Lets air out of a small water chamber while it fills, and seals it afterwards.

- Datum: the top face of the aluminium holder, depths downward.
- Hole: seat Ø6.3 to 0.8 mm for an O-ring 4 x 1, mouth Ø4.2 to 1.4 mm, M4 x 0.7 thread to 8.2 mm, then a Ø2.2 drilling to the water.
- Pressure: 0.2 bar at most.
- Air must escape after about one turn, with the screw still held in its thread.
- A 2 mm hexagon key is at hand for another screw, and should fit here too.
- A neighbour stands 3.7 mm from the axis, above the face.
- Outdoors, often opened; 200 a year.

A solid screw with a flat gives an air path without cross drillings that would clog. It is turned from 303, which stands being wet and opened often.

The head is 7 mm across, so it covers the 6.3 mm seat and clears the neighbour by 0.2 mm. Screwed down, it squeezes the 1 mm ring to 0.8 mm. One turn back lifts it 0.7 mm: 0.2 mm frees the ring, and 0.5 mm is left for the air.

The flat lies 1.2 mm from the axis and runs down the whole thread. It starts 0.3 mm below the head, so the face on the ring stays whole.

The shank is 7 mm long, which leaves 1.2 mm to the thread's end and keeps most of the thread engaged when open. The head is 4 mm high and takes the 2 mm key in a socket 2 mm deep.

The model, in build123d:

```python
"""Vent screw. For a quick fill, or when the screw's side of the chamber is uppermost: backed off a turn, it lets air out along its flat and under its head."""

import math
from build123d import *

UP = (Align.CENTER, Align.CENTER, Align.MIN)
DOWN = (Align.CENTER, Align.CENTER, Align.MAX)
LEAD_IN = 0.3  # chamfer on the head's top edge; the thread's end gets 1.5 times as much
VENT_THREAD = 4
VENT_HEAD_D, VENT_HEAD_T, VENT_L, VENT_FLAT, VENT_FLAT_END = 7, 4, 7, 1.2, -0.3
KEY_AF, KEY_DEPTH, KEY_PILOT_L = 2, 2, 2.4  # socket for a 2 mm hexagon key: width across flats, depth, and depth of its pilot hole


def circles(part, d, z):
    """The round edges of diameter d at height z."""
    return [e for e in part.edges().filter_by(GeomType.CIRCLE)
            if abs(2 * e.radius - d) < 1e-3 and abs(e.arc_center.Z - z) < 1e-3]


def bore(at, along, d, depth, lead_in=LEAD_IN):
    """Cuts a flat-ended hole with a chamfered mouth from the part being built."""
    mouth = Plane(at, z_dir=along)
    add(Solid.make_cylinder(d / 2, depth, mouth), mode=Mode.SUBTRACT)
    if lead_in:
        add(Solid.make_cone(d / 2 + lead_in, d / 2, lead_in, mouth), mode=Mode.SUBTRACT)


def key_socket(top):
    bore((0, 0, top), (0, 0, -1), KEY_AF, KEY_PILOT_L, 0)
    hex_socket(top, KEY_AF, KEY_DEPTH)


def hex_socket(z, across, depth):
    add(Solid.extrude(Plane.XY.offset(z) * Face(Wire.make_polygon(
        [Vector(across / math.sqrt(3), 0).rotate(Axis.Z, 60 * k) for k in range(6)])), (0, 0, -depth)), mode=Mode.SUBTRACT)


with BuildPart() as screw:
    Cylinder(VENT_HEAD_D / 2, VENT_HEAD_T, align=UP)
    Cylinder(VENT_THREAD / 2, VENT_L, align=DOWN)
    chamfer(circles(screw, VENT_HEAD_D, VENT_HEAD_T), LEAD_IN)
    chamfer(circles(screw, VENT_THREAD, -VENT_L), 1.5 * LEAD_IN)
    with Locations((0, VENT_FLAT + VENT_THREAD / 2, VENT_FLAT_END)):
        Box(VENT_THREAD, VENT_THREAD, VENT_L, align=DOWN, mode=Mode.SUBTRACT)
    key_socket(VENT_HEAD_T)

result = screw.part
```
